A router's cross beam is a long steel box. Plates across its inside keep it from going out of square when the head hangs on its front.

- Inside of the box, from its centre: front and back walls at ±205 mm, top and bottom at ±230 mm.
- The back wall is put on last and closes the box.
- Guide rails run along the front wall, 200 mm above and below the centre. The head pulls the upper one forward and pushes the lower one back, with 6 kN each.
- Cables run lengthwise at mid-height, from 54 to 166 mm behind the centre.
- Weld beads run along the inner corners.
- Five per beam, 300 a year.

The plate must meet all four walls and still leave a way for the cables, so it is a frame: 410 by 460 mm, laser cut from 12 mm S235. It is welded to front, top and bottom while the back is open.

The opening is 325 by 300 mm and sits off centre. It ends 175 mm behind the middle, 9 mm past the outermost cable, and only 150 mm in front. That leaves a 55 mm rim at the front wall, where the rails pull, and 30 mm at the back.

The rims above and below are 80 mm deep and lie level with the rails. Each takes its 6 kN directly: 6,000 / (80 × 12) = 6 MPa.

The greater stress comes from the two forces together, which push the frame out of square and so bend the front and back rims beside the 300 mm high opening, most at their ends. Even if the front rim bore all of it, with no help from the wall it is welded to, that makes 6,000 × 150 / (12 × 55² / 6) = 149 MPa, and S235 yields at 235.

The opening's corners have a 70 mm radius to spread the stress. The outer corners are rounded by 25 mm to clear the beads.

The part in build123d (millimetres):

```python
"""Diaphragm."""

from math import acos, sin, tan
from build123d import *

CUT = Mode.SUBTRACT
BEAM_H = 500
BEAM_D = 450
BEAM_WALL = 20


def oblong(u0, u1, v0, v1, r=0):
    return [(u0, v0, r), (u1, v0, r), (u1, v1, r), (u0, v1, r)]


def on_x(x):
    return Plane.YZ.offset(x)


def outline(corners):
    """A face through corners (u, v) or (u, v, radius)."""
    spots, ends, edges = [Vector(*c[:2]) for c in corners], [], []
    for k, (c, p) in enumerate(zip(corners, spots)):
        a, b = (spots[k - 1] - p).normalized(), (spots[(k + 1) % len(spots)] - p).normalized()
        r, half = c[2] if len(c) > 2 else 0, acos(max(-1, min(1, a.dot(b)))) / 2
        ends.append((p + a * (r / tan(half)), p + (a + b).normalized() * (r / sin(half) - r), p + b * (r / tan(half))) if r else (p, None, p))
    for (start, middle, end), after in zip(ends, ends[1:] + ends[:1]):
        if middle is not None:
            edges.append(Edge.make_three_point_arc(start, middle, end))
        if (after[0] - end).length > 1e-6:
            edges.append(Edge.make_line(end, after[0]))
    return Face(Wire(edges))


def plate(plane, corners, thickness, mode=Mode.ADD):
    extrude(plane * outline(corners), amount=thickness, dir=plane.z_dir, mode=mode)


y, z = BEAM_D / 2 - BEAM_WALL, BEAM_H / 2 - BEAM_WALL
with BuildPart() as p:
    plate(on_x(-6), oblong(-y, y, -z, z, 25), 12)
    plate(on_x(-6), oblong(-150, 175, -150, 150, 70), 12, CUT)

result = p.part
```
